- Keeps a toothed belt from running off the outer end of its pulley.
- Datum: the pulley's axis and outer end face.
- The pulley is acetal. Its belt teeth are 44.4 across the tips. Its end has a recess of 33 diameter, 9 deep, with a 0.6 chamfer at the mouth.
- Belt: toothed on both faces. On the pulley its band reaches a radius of 23.6 and its outer teeth 27.0; these must stay free to grip step edges.
- A wheel turns past the pulley, its inner edge 1.9 beyond the end face.
- After this part is on, a washer of 12 diameter and a screw go in through the middle.
- Runs at 80 rpm in pool water with sand.
- Needed: 120,000 a year.

If the pulley had both flanges in one piece, its tooth grooves could not be drawn out of the mould. The outer flange is therefore a ring of its own, in the same acetal so that it can be welded in.

The rim is 52.4 mm across. That is 2.6 mm above the belt's band in radius, enough to guide it, and 0.8 mm below the outer teeth, so they still reach a step first. It is 1.2 mm thick, which leaves 0.7 mm to the passing wheel.

A spigot 3 mm long fits the 33 mm recess almost without play and centres the ring; its end is tapered to find the hole. The corner between spigot and rim has a 0.6 mm radius, which sits in the recess's chamfer. The bore is 29.8 mm, so washer and screwdriver pass easily. It comes from a plain two-plate mould.

The part in CadQuery (millimetres):

```python
"""Pulley flange. Welded into the pulley"""

import math
import cadquery as cq

PULLEY_TEETH = 18
BELT_PITCH = 8
BELT_T = 1.4
BELT_R = PULLEY_TEETH * BELT_PITCH / (2 * math.pi)

PULLEY_ROOM_D, FLANGE_ROOT = 33, 0.6

r = PULLEY_ROOM_D / 2
flange = (
    cq.Workplane("XZ")
    .polyline([
        (r - 1.6, 1.2),
        (BELT_R - BELT_T / 2 + 4, 1.2),
        (BELT_R - BELT_T / 2 + 4, 0),
        (r, 0),
        (r - 0.03, -2.4),
        (r - 0.3, -3),
        (r - 1.6, -3),
    ])
    .close()
    .revolve(360, (0, 0, 0), (0, 1, 0))
    # the root, where the flange meets the sleeve
    .edges("%CIRCLE")
    .edges(cq.selectors.RadiusNthSelector(-2))
    .fillet(FLANGE_ROOT)
)

result = flange
```
